- Job: carries one end of a heated roller and leads three 2 mm heater wires out of it.
- Datum: the roller barrel's end face, z outward.
- Barrel: aluminium, 48 outside, bore 16; four M4 threads on a 40 circle. A 130 long cartridge heater must be kept from sliding; its end belongs at z −29.
- Bearing: 15 x 32 x 9, inner ring from z 10 to 19, pressed on from the outer end. The flange screws must come out with the bearing in place.
- Slip-ring hub: bore 15, from z 25 to 79, with an M4 set screw at z 29.5.
- Load: 125 N across the bearing and up to 65 N along the shaft, turning at 10 rpm.
- Barrel at 180 °C, 230 °C in a fault; little heat should reach the bearing.
- 400 a year.

Stainless 303 conducts roughly a tenth as well as aluminium and turns freely, so it suits a hot shaft that should pass little heat. Everything concentric is turned; the flat and the screw holes follow.

A spigot of 15.98 centres the shaft in the barrel. It is 28.5 long and stops 0.5 short of the heater, which keeps that in the middle. The 47 flange is 5 thick. On the 40 circle, 7 mm screw heads begin at radius 16.5, just outside the bearing's 16.

A 19 shoulder locates the bearing at z 10. Only its seat is 15.01, for a press fit; from there outward the shaft is 14.98, so bearing and hub slide along it easily.

The 9 bore passes three wires and leaves 3 mm of wall at the seat. There, 125 N x 4.5 mm on 288 mm³ is 2 MPa. A flat 0.5 deep and 8 long takes the set screw, so its burr can't jam the hub.

The heater wires carry 230 V; they go in through the inner mouth of the 9 bore and bend back at the outer one, where a sharp edge may cut their insulation. So each mouth has a smooth 1 mm radius, turned before the wires go in.

The part in CadQuery (millimetres):

```python
"""Hollow shaft."""

import cadquery as cq

CLEAR = {3: 3.4, 4: 4.5, 5: 5.5}
BARREL_L = 188
HEATER_D = 16
HEATER_L = 130
FLANGE_D, FLANGE_T, FLANGE_PCD, FLANGE_SCREWS = 47, 5, 40, 4  # the screws come out past the bearing
SPIGOT_L = (BARREL_L - HEATER_L) / 2 - 0.5  # the spigots keep the heater in the middle
MAIN_BEARING = (15, 32, 9)
SHOULDER_D = 19
WIRE_BORE = 9
MOUTH_R = 1  # smooth, so that the bore's mouths don't cut the wires
TIGHT, SLIP = 0.01, 0.02  # the bearing's seat is larger by the first; the spigot and the shaft beyond the seat are smaller by the second
BEARING_SUNK = 8
SPAN, PLATE = 105, 12
OUTSIDE = SPAN + PLATE
RING_X = OUTSIDE + 2
RING_L = 54
RING_SCREW = 4.5
FLAT_DEPTH = 0.5


def turned(outline):
    """Solid of revolution about z, from (diameter, z) points."""
    return (
        cq.Workplane("XZ")
        .polyline([(d / 2, z) for d, z in outline])
        .close()
        .revolve(360, (0, 0, 0), (0, 1, 0))
    )


SEAT_Z = SPAN + BEARING_SUNK - MAIN_BEARING[2] - BARREL_L / 2  # a half shaft's origin is its face against the barrel
SEAT_D, SEAT_END = MAIN_BEARING[0] + TIGHT, SEAT_Z + MAIN_BEARING[2]
STUB = [(HEATER_D - SLIP - 1, -SPIGOT_L), (HEATER_D - SLIP, 0.5 - SPIGOT_L), (HEATER_D - SLIP, 0), (FLANGE_D - 1, 0), (FLANGE_D, 0.5), (FLANGE_D, FLANGE_T - 0.5),
        (FLANGE_D - 1, FLANGE_T), (SHOULDER_D, FLANGE_T), (SHOULDER_D, SEAT_Z), (SEAT_D, SEAT_Z), (SEAT_D, SEAT_END), (MAIN_BEARING[0] - SLIP, SEAT_END + 1)]
HOLLOW_END = RING_X + RING_L - BARREL_L / 2
HOLLOW_SHAFT = STUB + [(MAIN_BEARING[0] - SLIP, HOLLOW_END - 0.5), (MAIN_BEARING[0] - SLIP - 1, HOLLOW_END)]
FLAT_Z = RING_X + RING_SCREW - BARREL_L / 2
FLAT_L = 8

shaft = turned([(WIRE_BORE, -SPIGOT_L), *HOLLOW_SHAFT, (WIRE_BORE, HOLLOW_END)])
# the smallest circles on the two end faces are the bore's mouths
shaft = shaft.faces("<Z or >Z").edges(cq.selectors.RadiusNthSelector(0)).fillet(MOUTH_R)
screw_holes = (
    cq.Workplane("XY")
    .polarArray(FLANGE_PCD / 2, 0, 360, FLANGE_SCREWS)
    .circle(CLEAR[4] / 2)
    .extrude(FLANGE_T)
)
# flat for the slip ring's set screw
flat = cq.Workplane("XY", origin=(MAIN_BEARING[0] / 2, 0, FLAT_Z)).box(2 * FLAT_DEPTH, MAIN_BEARING[0], FLAT_L)

result = shaft.cut(screw_holes).cut(flat)
```
